Design the arm that carries one motor of a quadcopter. Measure along it from the aircraft's centre.

- Two frame plates, 8 mm apart, grip it out to 50 mm. Between them stand a 4 mm dowel at 10 mm, an M3 stack screw at 21.6 mm and an M3 clamping bolt at 34 mm. The four arms meet at right angles in the middle.
- The motor sits on top at 237.5 mm: four M3 screws on a 19 mm circle, at 45° to the arm. Its shaft end turns flush with its base.
- A landing leg's M3 screw passes at 97.2 mm, 14.5 mm to one side; on two of the four arms it is the other side. A 12 mm wide brace lies under it, at 45° to the arm.
- Three 3 mm leads run on top, in a 12 mm duct from 61 to 172 mm.

Thrust is up to 38 N, and the motor should tilt by no more than about 1°. We use 24,000 a year.

Stiffness decides this part. A 19 x 8 mm strip of 6061-T6 sags 38 x 187.5³ / (3 x 69,000 x 793) = 1.5 mm and tilts the motor 0.7°. Phenolic laminate of that size would tilt it 6°.

That leaves room for four 22 x 9 mm windows in the outer half, where the moment is small. They take 16 g off each arm and leave 42 MPa at the first one.

The arm is routed from plate faced to 8 mm, to match the gap between the frame plates. The root is a 4.1 mm fork that slides over the dowel and clears the stack screw, and its end is pointed so that four fit together. A 3.1 mm hole takes the clamping bolt. An ear carries the leg's screw. Every cut goes straight through and both faces have the same 0.8 mm chamfer, so turning the arm over gives the other hand.

The motor pad is 30 mm across, with a 9 mm opening that clears the turning shaft end.

The model, in CadQuery:

```python
"""Arm. Lies along x with its ear toward +y; two of the four are turned over. Its fork slides onto the dowel, clear of the stack screw."""

import math
import cadquery as cq

BEAM_T = 8
M3_HOLE = 3.2
FITTED_HOLE = 3.1  # for the arms' M3 bolts
ARM_EDGE = 0.8
LEG_X, LEG_Y = 58.5, 79
WHEELBASE = 475
ARM_R, ARM_W, ARM_PAD_D = WHEELBASE / 2, 19, 30
ARM_ROOT, ARM_GAP, ARM_FORK_W = 5, 0.2, 4.1  # the four forked roots meet in the middle
ARM_BOLT_R = 34
ARM_WINDOWS, ARM_WINDOW_FROM, ARM_WINDOW_PITCH = 4, 122, 25
ARM_WINDOW_L, ARM_WINDOW_W, ARM_WINDOW_EDGE = 22, 9, 0.3
EAR_ANGLE = 70
BRACE_W = 12
MOTOR_PCD = 19
MOTOR_OPENING = 9
STACK_PITCH = 30.5


def turned(x, y, angle):
    c, s = math.cos(math.radians(angle)), math.sin(math.radians(angle))
    return x * c - y * s, x * s + y * c


def both(x, y):
    return [(-x, y), (x, y)]


def four(x, y, about=0):
    return both(x, about - y) + both(x, about + y)


ARM_WINDOW_CENTRES = [(ARM_WINDOW_FROM + ARM_WINDOW_L / 2 + k * ARM_WINDOW_PITCH, 0) for k in range(ARM_WINDOWS)]
MOTOR_HOLES = four(*turned(MOTOR_PCD / 2, 0, 45))

half, inner = ARM_W / 2, LEG_X - BRACE_W / 2
apex = LEG_Y + BRACE_W / 2 / math.tan(math.radians(EAR_ANGLE / 2))
run = turned(26, 0, EAR_ANGLE - 90)
ear = (
    cq.Workplane("XY")
    .polyline([turned(x, y, -45) for x, y in ((inner, inner), (inner + run[0], apex + run[1]), (inner, apex))])
    .close()
    .extrude(BEAM_T)
    .edges("|Z")
    .edges(">Y")
    .fillet(BRACE_W / 2)
)

pad_x = ARM_R - math.sqrt((ARM_PAD_D / 2) ** 2 - half**2)  # where the pad meets the flanks
fork = (
    cq.Workplane("XY")
    .center(STACK_PITCH / math.sqrt(2) / 2, 0)
    .slot2D(STACK_PITCH / math.sqrt(2) + ARM_FORK_W, ARM_FORK_W)
    .extrude(BEAM_T)
)
arm = (
    cq.Workplane("XY")
    .moveTo(ARM_ROOT, ARM_GAP - ARM_ROOT)
    .lineTo(half + ARM_GAP, -half)
    .lineTo(pad_x, -half)
    .threePointArc((ARM_R + ARM_PAD_D / 2, 0), (pad_x, half))
    .lineTo(half + ARM_GAP, half)
    .lineTo(ARM_ROOT, ARM_ROOT - ARM_GAP)
    .close()
    .extrude(BEAM_T)
    .union(ear)
    .edges("|Z")
    .edges(cq.selectors.BoxSelector((ARM_W, half - 0.1, -1), (ARM_R - ARM_PAD_D, half + 0.1, BEAM_T + 1)))
    .fillet(4)  # roots of the ear
    .edges("|Z")
    .edges(cq.selectors.BoxSelector((pad_x - 0.1, -half - 0.1, -1), (pad_x + 0.1, half + 0.1, BEAM_T + 1)))
    .fillet(ARM_PAD_D / 2)
    .cut(fork)
    .faces("|Z")
    .edges()
    .chamfer(ARM_EDGE)
)

windows = cq.Workplane("XY").pushPoints(ARM_WINDOW_CENTRES).slot2D(ARM_WINDOW_L, ARM_WINDOW_W).extrude(BEAM_T)
around_windows = cq.selectors.BoxSelector(
    (ARM_WINDOW_FROM - 1, -ARM_WINDOW_W / 2 - 0.5, -1),
    (ARM_WINDOW_CENTRES[-1][0] + ARM_WINDOW_L / 2 + 1, ARM_WINDOW_W / 2 + 0.5, BEAM_T + 1),
    boundingbox=True,
)
arm = arm.cut(windows).faces("|Z").edges(around_windows).chamfer(ARM_WINDOW_EDGE)

for centres, diameter in (
    ([(ARM_BOLT_R, 0)], FITTED_HOLE),
    ([turned(LEG_X, LEG_Y, -45)] + [(ARM_R + x, y) for x, y in MOTOR_HOLES], M3_HOLE),
    ([(ARM_R, 0)], MOTOR_OPENING),
):
    arm = arm.cut(cq.Workplane("XY").pushPoints(centres).circle(diameter / 2).extrude(BEAM_T))

result = arm
```
